A tracked classroom model rolls on twin-rimmed road wheels. This is the visible, outboard half, which also carries the bearing. Zero is the track's middle plane, outboard positive.

- Axle: fixed acetal pin, 4.4 mm, clear between a stop at -7.2 and its head's underside at +7.2 mm. The head is 5.8 mm across and 2 mm high.
- The belt's inner face runs 15.3 mm from the axis. The next road wheel's axle comes as near as 31.2 mm.
- Guide horns 3.1 mm wide at the belt's inner face and 3.4 mm high pass through the middle.
- The inboard half has a 6.7 mm bore from -4.1 to -7 mm, and seats at -4.1.
- Worst load 7.5 N, at 145 rpm, dry.
- It should look like a tank's wheel, and stay within 11 mm outboard.
- 36,000 a year.

At 36,000 a year a moulding pays, and ABS runs well on the acetal pin: 7.5 N over 4.4 x 14 mm is 0.12 MPa.

The belt's position sets the diameter at 30.6 mm, which leaves 0.6 mm to the next wheel at its nearest. The rim starts 2.5 mm from the middle, so a horn has 0.9 mm on each side.

The whole bearing is in this half, as a sleeve 14 mm long, so the joint between the halves can't misalign it. A step at -4.1 mm seats the other half. Two core pins meet in the bore's middle, where it is 4.58 mm, and it opens slightly toward both ends.

The deep dish keeps its own wall and the one under the belt near 1.1 mm, and sinks the pin's head below the wheel's face. The sleeve is up to 1.5 mm thick, the rim's face 1.8 mm and the hub's outboard end up to 2.2 mm; these set the cooling time and may sink slightly. Eight small bolt heads round the hub are for looks.

The part in build123d (millimetres):

```python
"""Wheel outer."""

from math import radians, tan
from build123d import *

DRAFT = 0.6
WHEEL_D, WHEEL_W, WHEEL_GAP, WHEEL_WALL = 30.6, 21, 5, 1.1
RIM_W, DISH_FLOOR_R, DISH_FLOOR = 2.7, 7, 5.2
HUB_R, HUB_END, SLEEVE_R, WHEEL_BORE = 4.5, 7, 3.3, 4.56


def slope(length):
    """What the draft takes off a face of that length."""
    return length * tan(radians(DRAFT))


def outline(corners, radius=0, inset=0):
    """A polygon, drawn in by inset, with round corners."""
    with BuildSketch() as shape:
        Polygon(*corners, align=None)
        if inset:
            offset(amount=-inset, kind=Kind.INTERSECTION)
        if radius:
            fillet(shape.vertices(), radius)
    return shape.sketch


def turned(profile):
    """A half section of (r, z) points, ready to revolve about z."""
    return Plane.XZ * outline(profile)


def wheel_section(d, bore_r, face=WHEEL_W / 2):
    """Rim, dish and hub of one wheel half."""
    r, back, t = d / 2, WHEEL_GAP / 2, WHEEL_WALL
    dish, lean = r - RIM_W, slope(face - back)
    with BuildSketch(Plane.XZ) as section:
        with BuildLine():
            Polyline((DISH_FLOOR_R, DISH_FLOOR), (HUB_R, DISH_FLOOR), (HUB_R - 0.3, HUB_END), (bore_r, HUB_END),
                     (bore_r, DISH_FLOOR - t), (DISH_FLOOR_R + 0.3, DISH_FLOOR - t))
            RadiusArc((DISH_FLOOR_R + 0.3, DISH_FLOOR - t), (dish + 0.4, face - 1.8), -13)
            Polyline((dish + 0.4, face - 1.8), (r - t - lean, face - 1.8), (r - t, back), (r, back), (r - lean, face - 0.8))
            RadiusArc((r - lean, face - 0.8), (r - lean - 0.8, face), -0.82)
            Polyline((r - lean - 0.8, face), (dish + 1.1, face), (dish + 1, face - 0.4), (dish, face - 0.4))
            RadiusArc((dish, face - 0.4), (DISH_FLOOR_R, DISH_FLOOR), 12)
        make_face()
    return section.sketch


d = WHEEL_D

bore_r, web = WHEEL_BORE / 2, DISH_FLOOR - WHEEL_WALL
with BuildPart() as wheel:
    revolve(wheel_section(d, bore_r), Axis.Z)
    revolve(turned([(bore_r, web), (SLEEVE_R + 0.55, web), (SLEEVE_R + 0.4, -web), (SLEEVE_R, -web), (SLEEVE_R, 0.3 - HUB_END),
                    (SLEEVE_R - 0.3, -HUB_END), (bore_r, -HUB_END)]), Axis.Z)
    mouth = bore_r + 0.08
    revolve(turned([(0, HUB_END), (mouth, HUB_END), (bore_r + 0.01, 0), (mouth, -HUB_END), (0, -HUB_END)]), Axis.Z, mode=Mode.SUBTRACT)
    with BuildSketch(Plane.XY.offset(DISH_FLOOR)):  # ring of bolt heads
        with PolarLocations(5.7, 8):
            Circle(0.8)
    extrude(amount=1.2, taper=5)

result = wheel.part
```
